- Inner face of a centrifuge's lid, over the spinning rotor; it also carries the hinge. Datum: rotor axis, bench z 0, front -y; mm.
- Deck: z 156, in a housing well 136 wide each side. Two screw heads of the lock, 7.6 across, stand on it up to z 158.2 at (93,-111) and (114,-89). Cooling air enters at the lid's middle and must escape over the deck.
- Tube caps reach z 170 at radius 57. A 25 mm window lies above the centre.
- Hinge: pin axis y 136, z 175. Its steel leaf rests at z 182 on 3.5 tapping screws at (±66,106), (±66,128); its ears hang at x ±79 to 81, down to z 169. Fixed arms stand at x ±75 to 77; a spring leg goes down at (0,141).
- Shell bosses, 7 across: (-110,-78,165), (±98,96,186). At (110,-78) a 2 mm striker lies between, from z 165. Its blade, 17 x 2, descends at (105,-101), broad side radial.
- Pressed past its latch, the lid must stop before the deck. Push: 40 N at the front.
- 4,000 yearly, wiped with ethanol.

I make this a 2.5 mm PC-ABS V0 injection moulding, smooth below for wiping. Its underside lies at z 159, which leaves a 3 mm gap for the air.

The middle rises as a dish from radius 118 to z 195, and clears the tallest caps by about 22. A 46 mm hole at the top serves both the air and the view through the window.

Towers rise to the shell's bosses, hollow from below so that the screw heads sink in. Four bosses, 7 across with holes that narrow from 2.8 at the top to 2.4, carry the hinge leaf at z 182. Ribs tie each pair together and out to the rim, because the lid's weight and the spring act there.

Slots 38 long let the fixed arms and the spring leg pass as the lid swings, and another, 9 x 20.2, clears the striker. A short ring at (-107,-95) ends 1 above the deck, to take a hard push there and not on the whole face. For that the underside has a recess 10 across and 1 deep over each of the lock's screw heads. A plain underside would clear the heads by only 0.8, and land on the front one while the ring is still about 0.25 above the deck. With the recess, about 0.7 is left over that head when the ring lands. The wall there is 1.5.

The part in build123d (millimetres):

```python
"""Lid liner."""

from math import radians, tan
from build123d import *

LINING = 2.5
DECK_Z = 156
LINER = [(0, -133.5), (50, -132), (92, -124), (120, -99), (133, -55), (132.5, 0), (125.5, 62), (115, 105), (102, 130), (83, 143.5), (48, 145.5), (0, 146)]
LINER_Z, LINER_TOP = 159, 181.5
DISH = [(118, LINER_Z), (108, 174), (80, 187), (42, 194), (0, 195)]  # r, z; it clears a 130 mm tube
SIGHT_D = 46
LID_SCREWS = [(110, -78, 165), (-110, -78, 165), (98, 96, 186), (-98, 96, 186)]  # z: top of the liner's tower
BUFFER_AT = (-107, -95)
HINGE_Y = 136
HINGE_Z = 175
ARM_X = 75
EAR_X = 79.1
LEAF_RISE = 7
LEAF_SCREWS = [(x, y) for x in (-66, 66) for y in (106, 128)]
LOCK_ANGLE = -44
LOCK_SCREWS = [(-15, 144), (15, 144)]  # along the bowl's rim, and out from the rotor's axis
LOCK_PLAN = Rot(0, 0, LOCK_ANGLE + 90)
STRIKER_R = 145.5
STRIKER_W = 17


def half_loop(points):
    """A curve from the front to the back of the middle plane, square to it at both ends."""
    ends = [Vector(1.05 * points[1].X, 0), Vector(-1.05 * points[-2].X, 0)]
    return Edge.make_spline(points, ends, parameters=list(range(len(points))), scale=False)


def headings(points):
    return [Vector(1, 0), *((b - a).normalized() + (c - b).normalized() for a, b, c in zip(points, points[1:], points[2:])), Vector(-1, 0)]


def plan(half, z, inset=0):
    """A symmetric level outline, set in from its points."""
    points = [Vector(x, y, z) for x, y in half]
    curve = half_loop([p + Vector(0, 0, inset).cross(way.normalized()) for p, way in zip(points, headings(points))])
    return Face(Wire([curve, curve.mirror(Plane.YZ)]))


def between(*faces):
    return Solid.make_loft([f.outer_wire() for f in faces], ruled=True)


def turned(*profile):
    """A solid of revolution from (r, z) corners."""
    with BuildPart() as part:
        with BuildSketch(Plane.XZ):
            Polygon(*profile, align=None)
        revolve()
    return part.part


def ring(bore, d, low, high):
    return turned((bore / 2, low), (d / 2, low), (d / 2, high), (bore / 2, high))


def peg(d, low, high, draft=0.6):
    """A drafted boss or core pin: d across at low, widening toward high."""
    return turned((0, low), (d / 2, low), (d / 2 + abs(high - low) * tan(radians(draft)), high), (0, high))


def liner_dish(grow=0):
    (r0, z0), *rest = DISH
    with BuildPart() as dish:
        with BuildSketch(Plane.XZ):
            with BuildLine():
                arch = Spline((r0 + 1.1 * grow, z0), *[(r + grow * (r / r0) ** 6, z + 0.9 * grow) for r, z in rest], tangents=[(-0.4, 1), (-1, 0)])
                Polyline(arch @ 1, (0, z0), arch @ 0)
            make_face()
        revolve()
    return dish.part


floor = LINER_Z + LINING
with BuildPart() as liner:
    add(between(plan(LINER, LINER_Z, 3), plan(LINER, LINER_Z + 2), plan(LINER, LINER_TOP, 0.35)))
    add(between(plan(LINER, floor, 2.3), plan(LINER, LINER_TOP + 1, 1.95)), mode=Mode.SUBTRACT)
    with BuildSketch(Plane.YZ):  # the rim falls toward the front, and is notched for the hinge pin
        Polygon((-150, floor + 0.5), (-80, floor + 0.5), (80, LINER_TOP + 1), (-150, LINER_TOP + 1), align=None)
        with Locations((HINGE_Y, HINGE_Z + 4)):
            Trapezoid(9, 16, 87, rotation=180)
    extrude(amount=150, both=True, mode=Mode.SUBTRACT)
    # Notches for the hinge leaf's ears, and ribs between its bosses and out to the rim
    with BuildSketch(Plane.XY.offset(HINGE_Z - 6.5)), Locations((0, HINGE_Y)), GridLocations(2 * EAR_X - 2.5, 0, 2, 1):
        Rectangle(8, 30)
    extrude(amount=20, taper=-1, mode=Mode.SUBTRACT)
    with BuildSketch(Plane.XY.offset(floor)), Locations(LEAF_SCREWS[::2]):
        Rectangle(2, 40)
    extrude(amount=17, taper=0.6)
    with BuildSketch(Plane.XY.offset(floor)), Locations((0, 112)), GridLocations(177, 0, 2, 1):
        Rectangle(45, 1.6)
    extrude(amount=6, taper=0.6)
    add(liner_dish(LINING))
    add([liner_dish(), peg(SIGHT_D, 200, 180)], mode=Mode.SUBTRACT)
    for x, y, z in LID_SCREWS:
        with Locations((x, y)):
            add(peg(11.5, z, floor))
            add([peg(7.6, z - LINING, LINER_Z), peg(4, z - 3, z)], mode=Mode.SUBTRACT)
    with Locations(BUFFER_AT):  # it ends 1 mm above the deck when the lid is shut
        add(ring(5, 10, DECK_Z + 1, LINER_Z))
    with Locations([LOCK_PLAN * Pos(t, -r) for t, r in LOCK_SCREWS]):  # recesses over the lock's screw heads, so that the ring lands first
        add(peg(10, LINER_Z + 1, LINER_Z), mode=Mode.SUBTRACT)
    with Locations(LEAF_SCREWS):
        add(peg(7, HINGE_Z + LEAF_RISE, floor))
        add(peg(2.4, floor, HINGE_Z + LEAF_RISE), mode=Mode.SUBTRACT)
    with BuildSketch(Plane.XY.offset(LINER_Z)):
        with Locations(LOCK_PLAN * Pos(-0.5, 1 - STRIKER_R)):
            RectangleRounded(9, STRIKER_W + 3.2, 1.5)
    extrude(amount=LINING, mode=Mode.SUBTRACT)
    with BuildSketch(Plane.XY.offset(LINER_Z)):  # slots for the hinge arms and the spring's leg
        with Locations((ARM_X + 1, HINGE_Y), (-ARM_X - 1, HINGE_Y), (0, HINGE_Y + 14)):
            SlotOverall(38, 4, rotation=90)
    extrude(amount=26, taper=-0.6, mode=Mode.SUBTRACT)

result = liner.part
```
